Behind a round field of small holes in a robot's painted steel shell sits a loudspeaker. It needs a seat on the shell's inner face, with no screw visible from outside.

All sizes are about the middle of the hole field, which is 52 mm across; the shell is 1.5 mm thick. The loudspeaker has a 66 mm square flange, 3 mm thick, with holes for M3 screws on a 53 mm square, and a cone 54 mm across. It weighs 75 g and must come off for replacement. The shell is welded and then coated, so the seat can go on before the paint. 200 a year.

The shell's 1.5 mm is too thin to hold a hidden thread, so the threads go in a separate frame welded behind it before coating.

It is laser cut from 4 mm S235 and tapped M3 at the four corners. A 6 mm screw passes the 3 mm flange and takes 3 mm of thread, so its tip stops 1 mm short of the shell and cannot mark the face outside.

The outline repeats the loudspeaker's 66 mm square, with R6 corners, so the flange is supported all round. The 55 mm bore leaves both the hole field and the cone uncovered. Between bore and threads about 8 mm of steel remains, and 5 mm between threads and outer edge. Steel on steel also lets short stitch welds hold it.

The part in CadQuery (millimetres):

```python
"""Speaker ring. Welded behind the grille, so that no screw shows outside."""

import cadquery as cq

SPEAKER = 66
SPEAKER_PITCH = 53
SPEAKER_RING_T, SPEAKER_BORE = 4, 55


def grid(centre, pitch):
    """The four corners of a hole pattern."""
    return [(centre[0] + sx * pitch[0] / 2, centre[1] + sy * pitch[1] / 2) for sx in (-1, 1) for sy in (-1, 1)]


SPEAKER_SCREWS = grid((0, 0), (SPEAKER_PITCH, SPEAKER_PITCH))

result = (
    cq.Workplane("XY")
    .rect(SPEAKER, SPEAKER)
    .extrude(SPEAKER_RING_T)
    .edges("|Z")
    .fillet(6)
    .faces(">Z")
    .workplane(origin=(0, 0, SPEAKER_RING_T))
    .hole(SPEAKER_BORE)
    .pushPoints(SPEAKER_SCREWS)
    .hole(3)
)
```
